- This gear turns the rear axle of a tracked pool cleaner. The axle also needs a bearing at this place.
- Datum: axle centre line and outer face of the frame's bearing boss; plus is outward.
- Frame: plain bore 17.4 mm, from -7 to 0.
- Axle: 10 mm hexagon, already in place; the gear is slid on from outside.
- Brush ends at -13; track wheel starts at +12.5.
- Driving gear: 28 teeth, module 2, 20 degrees, centre 56 mm away, teeth from +0.5 to +8.5.
- Cover: inside radius 31 mm, inner face at +9.5, with a 17 mm hole round the axle.
- Torque 2.6 N m, peak 5.25 N m, both ways, at 63 rpm.
- Flooded with pool water, no grease.
- Needed: 40,000 a year.

Gear, bearing journal and wheel spacer all sit on the same hexagon within 25 mm, so one moulding does all three. Acetal runs wet without grease and moulds accurate teeth.

The gear has 28 teeth of module 2, 8 mm wide. At peak torque the tooth force is 5.25/0.028 = 188 N, and the root stress 188/(8 × 2 × 0.35) = 34 MPa.

A 17 mm journal runs in the frame with 0.4 mm play, and the gear's flat back takes side thrust. Beyond the teeth the hub narrows to about 16 mm, passes the cover and ends 0.3 mm short of the wheel. A recess leaves a 3 mm web, so that the moulding has no thick disc to sink.

The hexagon bore is 10.15 mm at its waist and opens both ways for the core pins. A chamfer at the inner end leads the axle in.

CAD program (FreeCAD, mm):

```python
"""Axle gear. z = 0 is its flat back, which lies at +0.5 from the outer face of the frame's bearing boss; +z is outward."""

import math

import FreeCAD as App
import Part
from FreeCAD import Vector

WALL = 2.5
WHEEL_IN = 165.5
HEX_BORE = 10.15
JOURNAL_D = 17
JOURNAL_IN = 140.5
JOURNAL_OUT = 153.5
MODULE = 2
THINNING = 0.15
GEAR_W = 8
AXLE_TEETH = 28


def lean(draft, height):
    return abs(height) * math.tan(math.radians(draft))


def polar(r, angle, z=0):
    return Vector(r * math.cos(math.radians(angle)), r * math.sin(math.radians(angle)), z)


def spun(points):
    """A section through corners (r, z), revolved about z."""
    corners = [Vector(r, 0, z) for r, z in points]
    section = Part.Face(Part.makePolygon(corners + corners[:1]))
    return section.revolve(Vector(0, 0, 0), Vector(0, 0, 1), 360)


def hex_bore(across, waist, z0, z1):
    """A cored hole that opens out both ways from its waist, where the two core pins meet."""
    levels = [polygon(6, across + 2 * lean(0.55, z - waist), z) for z in (z0, waist, z1)]
    return Part.makeLoft(levels, True, True)


def polygon(sides, across, z):
    corners = [polar(across / 2 / math.cos(math.pi / sides), 360 * (k + 0.5) / sides, z) for k in range(sides)]
    return Part.makePolygon(corners + corners[:1])


def hex_lead_in(mouth):
    """The chamfer of a hexagon bore that opens toward -z."""
    return Part.makeCone(6.2, 4.6, 2, Vector(0, 0, mouth))


def hub_section(collar):
    """Journal, thrust collar and spacer of what sits on an axle inside the side frame; z = 0 is the collar's face."""
    r = JOURNAL_D / 2
    inner = JOURNAL_IN - JOURNAL_OUT
    outer = WHEEL_IN - JOURNAL_OUT - 0.3
    return [(0, inner), (r - 0.7, inner), (r - 0.12, inner + 0.7), (r, 0), (collar, 0),
            (collar - 0.05, WALL), (8.2, WALL), (8, outer), (0, outer)]


def gear_plan(teeth):
    """Involute teeth of 20 degrees, the first on +x."""
    r = MODULE * teeth / 2
    base, root, tip = r * math.cos(math.radians(20)), r - 1.25 * MODULE, r + MODULE

    def involute(rho):
        a = math.acos(min(base / rho, 1))
        return math.tan(a) - a

    def half(rho):
        return math.degrees((math.pi * MODULE / 2 - THINNING) / (2 * r) + involute(r) - involute(rho))

    def at(rho, side, k):
        return polar(rho, 360 * k / teeth + side * (half(rho) + (8 / r if rho == root else 0)))

    flank, edges = (max(base, root + 0.3), r, tip), []
    for k in range(teeth):
        edges += [
            Part.LineSegment(at(root, -1, k), at(flank[0], -1, k)).toShape(),
            Part.Arc(*[at(rho, -1, k) for rho in flank]).toShape(),
            Part.LineSegment(at(tip, -1, k), at(tip, 1, k)).toShape(),
            Part.Arc(*[at(rho, 1, k) for rho in flank[::-1]]).toShape(),
            Part.LineSegment(at(flank[0], 1, k), at(root, 1, k)).toShape(),
            Part.LineSegment(at(root, 1, k), at(root, -1, (k + 1) % teeth)).toShape(),
        ]
    return Part.Face(Part.Wire(edges))


def gear_recess(teeth, z0, z1):
    rim = MODULE * teeth / 2 - 1.25 * MODULE - 2.3
    return [(8.2, z0), (rim, z0), (rim - 0.2, z1), (8.35, z1)]


gear = gear_plan(AXLE_TEETH).extrude(Vector(0, 0, GEAR_W))
gear = gear.cut(spun(gear_recess(AXLE_TEETH, GEAR_W, 3)))
gear = gear.fuse(spun(hub_section(11))).removeSplitter()
gear = gear.cut(hex_bore(HEX_BORE, 0, -15, 15))
gear = gear.cut(hex_lead_in(JOURNAL_IN - JOURNAL_OUT))

result = gear
Part.show(result)
```
